In the drive end of a linear axis, a pair of ball bearings takes 3520 N of thrust either way. This part holds their outer rings in an aluminium housing.

- The rings are 47 across and stand 0.8 out of their seat, or 0.3 at the worst tolerance. They must be clamped in every case, without shims.
- A locknut, 32 across, turns in the middle.
- The housing has four M5 threads on a 60 mm circle, a quarter turn apart.
- The recess round the part is a disc of 52.5 with four arms, each 11.5 wide and ending 35.75 from the centre.
- A motor flange closes the recess 13 above the rings. Screw heads are 5 high and may come flush.
- Dry factory air. We need 1500 a year.

The rings stand proud, so the plate touches only them and its screws pull on arms that hang free, 6.5 outside the rings' edge. That calls for a stiff plate. I take S355 and the full height there is: 13 less the 5 of the heads, so 8 thick.

Toward the motor the thrust pushes on this plate, so the clamping force must exceed 3520 N. At 2.5 N m an M5 gives about 2.5 / (0.2 × 0.005) = 2500 N, or 10 kN for four, which leaves room for poor friction. More torque would only bend the arms further.

The outline is a 51 disc with four lobes of radius 5, blended with radius 4, and it keeps 0.75 from the recess. The bore of 37 clears the locknut by 2.5 all round. A flat outline is quick to cut by laser. The 5.5 screw holes leave 2.25 beside them, so we drill those. Zinc plating keeps rust off.

The model, in CadQuery:

```python
"""Bearing retainer."""

import math
import cadquery as cq

RETAINER_D = 51
RETAINER_BORE = 37
RETAINER_T = 8
RETAINER_PCD = 60
LOBE_R = 5
LOBE_BLEND = 4
CLEARANCE = {3: 3.4, 4: 4.5, 5: 5.5, 6: 6.6}


def circle_of(pcd, angles, z=0):
    return [(pcd / 2 * math.cos(math.radians(a)), z + pcd / 2 * math.sin(math.radians(a))) for a in angles]


RETAINER_SCREWS = circle_of(RETAINER_PCD, (0, 90, 180, 270))


def retainer_blank():
    """A disc with four lobes, about the bearings' axis."""
    blank = cq.Workplane("XY").circle(RETAINER_D / 2).extrude(RETAINER_T)
    for angle in (0, 90):
        lobes = cq.Workplane("XY").slot2D(RETAINER_PCD + 2 * LOBE_R, 2 * LOBE_R, angle).extrude(RETAINER_T)
        blank = blank.union(lobes)
    return (
        blank.edges("|Z")
        .filter(lambda e: abs(math.hypot(e.Center().x, e.Center().y) - RETAINER_D / 2) < 0.01)
        .fillet(LOBE_BLEND)
    )


retainer = (
    retainer_blank()
    .cut(cq.Workplane("XY").circle(RETAINER_BORE / 2).extrude(RETAINER_T))
    .cut(cq.Workplane("XY").pushPoints(RETAINER_SCREWS).circle(CLEARANCE[5] / 2).extrude(RETAINER_T))
)

result = retainer
```
